- Holds a bought syringe pump at the height of its panel window, in the wet front room of a pump box.
- Datum: box floor, under the pump's centreline; x right, y back from the box's front, z up, in mm.
- Pump: 44.5 wide, to y 110, 0.8 kg. Its underside is at z 64, with M3 threads at x 4, y 42 and 98.
- Floor: M3 threads at x −36, y 42 and 98.
- The panel's foot covers the floor up to y 24; a wall stands at y 116.
- Changing a syringe may press down on the pump with 50 N.
- The pump is fixed first; the pair is then screwed down from above.
- Drips of salt solution. 60 a year.

The floor screws must stay in reach with the pump on top, so the foot points out to the left and the shelf to the right: a Z of 2 mm steel sheet. It takes one laser-cut blank and two bends, then zinc against the drips.

The shelf is as wide as the pump, 44.5 mm, and the foot reaches 21 mm out from under it. The stand is 80 mm deep, from y 30 to 110, which clears the panel's foot by 6 mm and the wall behind by as much.

Pressed at mid-depth, hand and pump together load it with 58 N, 24 mm to the right of the foot's bend. That is 1.4 N m on an 80 by 2 mm section, or 26 MPa. It also pulls on the two floor screws with about 60 N each. A hand at the pump's front end raises this to about 200 N on the front screw, which M3 still holds.

The part in CadQuery (millimetres):

```python
"""Pump stand. The origin lies 23 mm to the left of the brief's datum and 14 mm below it, under the middle of the box's front."""

import cadquery as cq

BOX_FLOOR_Z = (10, 14)
PUMP_X = 23
PUMP_Z = 78
PUMP_W = 44.5
PUMP_DEPTH = 110

STAND_HOLES = [(PUMP_X - 36, y) for y in (42, 98)]
PUMP_HOLES = [(4, 42), (4, 98)]
CLEARANCE = 3.4  # M3

web, low = PUMP_X - PUMP_W / 2, BOX_FLOOR_Z[1] + 2
front = 30
thickness, radius = 2, 2
outer = radius + thickness

# Bent sheet: foot to the left, upright web, pump flange to the right
stand = (
    cq.Workplane("XZ", origin=(0, front, 0))
    .moveTo(web - 21, low)
    .lineTo(web - radius, low)
    .tangentArcPoint((web, low + radius), relative=False)
    .lineTo(web, PUMP_Z - outer)
    .tangentArcPoint((web + outer, PUMP_Z), relative=False)
    .lineTo(web + PUMP_W, PUMP_Z)
    .lineTo(web + PUMP_W, PUMP_Z - thickness)
    .lineTo(web + outer, PUMP_Z - thickness)
    .tangentArcPoint((web + thickness, PUMP_Z - outer), relative=False)
    .lineTo(web + thickness, low + radius)
    .tangentArcPoint((web - radius, low - thickness), relative=False)
    .lineTo(web - 21, low - thickness)
    .close()
    .extrude(-(PUMP_DEPTH - front))
)

# Clearance holes for the pump's screws and the stand's own
stand = (
    stand.copyWorkplane(cq.Workplane("XY", origin=(PUMP_X, 0, PUMP_Z)))
    .pushPoints(PUMP_HOLES)
    .hole(CLEARANCE)
)
stand = (
    stand.copyWorkplane(cq.Workplane("XY", origin=(0, 0, low)))
    .pushPoints(STAND_HOLES)
    .hole(CLEARANCE)
)

result = stand
```
